- Joins a belt pulley to a scrubbing roller, which is pulled off endways for cleaning and pushed back on blind.
- Torque 0.9 N m, peak 1.8, at 1,000 rpm, in water and detergent.
- Datum: the bearing's face toward the roller.
- Bearing: bore 8, 7 wide, inner ring 12.5 outside; its seal starts beyond that.
- Pulley behind it: D bore 8 with the flat 3.5 from the axis, 14 long with its hub, ending 21 from the datum. It must be held endways. A cover's wall stands 23.5 from the datum.
- Roller: hexagon socket 12.2 across flats, opening 1.5 from the datum, with a 4 deep funnel. A cross pin blocks it 17.5 inside.
- 2,000 pieces a year.

The socket asks for a hexagon and the rest is round, so I turn it from 12 mm hexagon bar in free-cutting stainless 303. Only the pulley's flat is milled.

The hexagon ends 16 mm from the bearing, 3 mm short of the roller's cross pin. Its tip tapers over 1.4 mm and finds the funnel as the roller is pushed on. About 9 mm of full hexagon then drives.

Next to the bearing the bar is turned to 11 mm for 1 mm. That shoulder bears on the inner ring and stays off the seal.

The 8 mm shank carries bearing and pulley. Its flat starts at the free end and runs 15.8 mm. The largest circle inside that section is 7.5 mm, and at 1.8 N m it sees 16 × 1,800 / (π × 7.5³) = 22 MPa. A groove at 21 mm takes a size 6 clip, which closes the stack. The shank ends at 22.8, 0.7 short of the cover.

The model, in CadQuery:

```python
"""Roller dog."""

import cadquery as cq

DOG_AF = 12
DOG_L, DOG_SHANK, DOG_FLAT = 16, 22.8, 15.8
DOG_GROOVE = (6, 0.75, -21)  # DIN 6799 size 6, behind the pulley
DOG_PROFILE = [(7, -DOG_SHANK), (8, 0.5 - DOG_SHANK), (8, 0), (11, 0), (11, 1), (15, 1), (15, DOG_L - 2), (11, DOG_L)]


def turned(profile):
    """Revolves (diameter, z) points about z."""
    points = [(d / 2, z) for d, z in profile]
    return cq.Workplane("XZ").polyline(points).close().revolve(360, (0, 0, 0), (0, 1, 0))


hexagon = (
    cq.Workplane("XY", origin=(0, 0, -DOG_SHANK))
    .polygon(6, DOG_AF, circumscribed=True)
    .extrude(DOG_SHANK + DOG_L)
    .rotate((0, 0, 0), (0, 0, 1), 30)
)
flat = cq.Workplane("XY", origin=(0, 3.5, -DOG_SHANK)).box(10, 1.5, DOG_FLAT, centered=(True, False, False))
groove = (
    cq.Workplane("XZ")
    .moveTo(DOG_GROOVE[0] / 2, DOG_GROOVE[2] - DOG_GROOVE[1])
    .rect(2, DOG_GROOVE[1], centered=False)
    .revolve(360, (0, 0, 0), (0, 1, 0))
)

dog = turned([(0, -DOG_SHANK), *DOG_PROFILE, (0, DOG_L)]).intersect(hexagon).cut(flat).cut(groove)

result = dog
```
